A pipette's two-drum volume counter is built on this base and pushed sideways into a 14 mm wide bay, whose floor falls by 0.6° toward the open side and whose front window, 6.4 mm wide with a pane 7.3 mm from the axis, shows everything from 1.7 mm above the floor. Heights from the floor: an acetal tens wheel, 9.12 mm in bore and 5.05 mm high, turns at 9.2 mm; the units wheel rests at 14.4 mm, pressed down with up to 1.6 N; a click ring lies at 20.8 mm and needs support 11 mm toward the release side and 5.5 mm back, where the handle's wall is at 7.2 mm. A 1.5 mm steel axle stands 8.4 mm out, 36° from the release side toward the back, for a pinion of 2.9 mm tip radius, and a spindle 6.9 mm across corners passes the middle; 50,000 a year.

Every height in the counter comes from this one moulding, so the bay's own height doesn't affect the click. It is PA6, a good partner for the acetal wheel that turns on it.

- **Post:** 9 mm across and 5.2 mm high. The units wheel rests on its end, which leaves the tens wheel 0.15 mm free, so the click's force can't clamp it. The 7.2 mm bore clears the spindle's corners.
- **Pillar:** it rises 11.6 mm from the plate to carry the click ring, and passes the pinion's teeth with about 0.2 mm to spare.
- **Axle hole:** six-sided, 1.4 mm across flats. The 1.5 mm pin crushes the flats, so it grips even if the moulded size varies.
- **Lug:** 6.44 mm wide, it wedges in the 6.4 mm window and stops the counter from turning.
- **Drum:** the window would otherwise look into an empty bay below the figures. A blank drum fills it, hollow, with walls of about 1.6 mm. Its foot follows the sloping floor.

The model, in build123d:

```python
"""Counter base."""

from math import radians, tan
from build123d import *

DRAFT = 0.6
SLOPE = tan(radians(DRAFT))
WINDOW = (6.4, 20.6)
GUIDE_D = 7.2
BAY_R = 7
BAY = (38, 62)
MODULE = 0.6
WHEEL_TEETH = 20
PINION_TEETH = 8
POST_D = 9
PINION_ANGLE = 36
AXLE_HOLE = 1.4
PILLAR_AT, PILLAR_D = Vector(11, 5.5), 2.3
PINION_AT = Vector(MODULE * (WHEEL_TEETH + PINION_TEETH) / 2, 0).rotate(Axis.Z, PINION_ANGLE)
TENS_Z = 47.2
UNITS_Z = 52.4
DRUM_H = 4
LAYER = 1.05
BASE_PLATE = 3
CLICK_GAP = 0.3
CLICK_Z = UNITS_Z + 2 * LAYER + DRUM_H + CLICK_GAP
UP = (Align.CENTER, Align.CENTER, Align.MIN)


def outline(*points, plane=Plane.XZ):
    """A face through the points: (radius, z) for a revolve."""
    return plane * Face(Wire.make_polygon(points))


def counter_plate(radius):
    """Outline of base and click ring: a lug wedges in the body's window, an ear holds the axle and reaches on to the pillar."""
    lug = WINDOW[0] / 2 + 0.02
    with BuildSketch() as plate:
        Circle(radius)
        Polygon((-lug, -5), (-lug, -6.85), (0.15 - lug, -7.15), (lug - 0.15, -7.15), (lug, -6.85), (lug, -5), align=None)
        with Locations(PINION_AT * 0.85):
            SlotCenterToCenter(PINION_AT.length * 0.3, 4, rotation=PINION_ANGLE)
        SlotCenterPoint((PINION_AT + PILLAR_AT) / 2, PILLAR_AT, PILLAR_D + 0.1)
        with Locations(PINION_AT):
            RegularPolygon(AXLE_HOLE / 2, 6, major_radius=False, mode=Mode.SUBTRACT)
    return plate.sketch


# A blank drum under the figures
h, bore = TENS_Z - BAY[0], GUIDE_D / 2
with BuildPart() as base:
    extrude(Pos(0, 0, h - BASE_PLATE) * counter_plate(BAY_R - 0.02), BASE_PLATE)
    revolve(outline((0, -0.5), (BAY_R - 0.25, -0.5), (BAY_R - 0.15, h - BASE_PLATE), (POST_D / 2, h), (POST_D / 2, UNITS_Z - BAY[0]), (0, UNITS_Z - BAY[0])))
    revolve(outline((0, -0.5), (5.2, -0.5), (5.1, h - 1.8), (bore, h - 1.8), (bore, 20), (0, 20)), mode=Mode.SUBTRACT)
    split(bisect_by=Plane((0, -BAY_R, 0), z_dir=(0, SLOPE, 1)))  # follows the floor's draft
    with Locations(PILLAR_AT + (0, 0, h)):
        Cone(PILLAR_D / 2, PILLAR_D / 2 - 0.15, CLICK_Z - TENS_Z, align=UP)

result = base.part
```
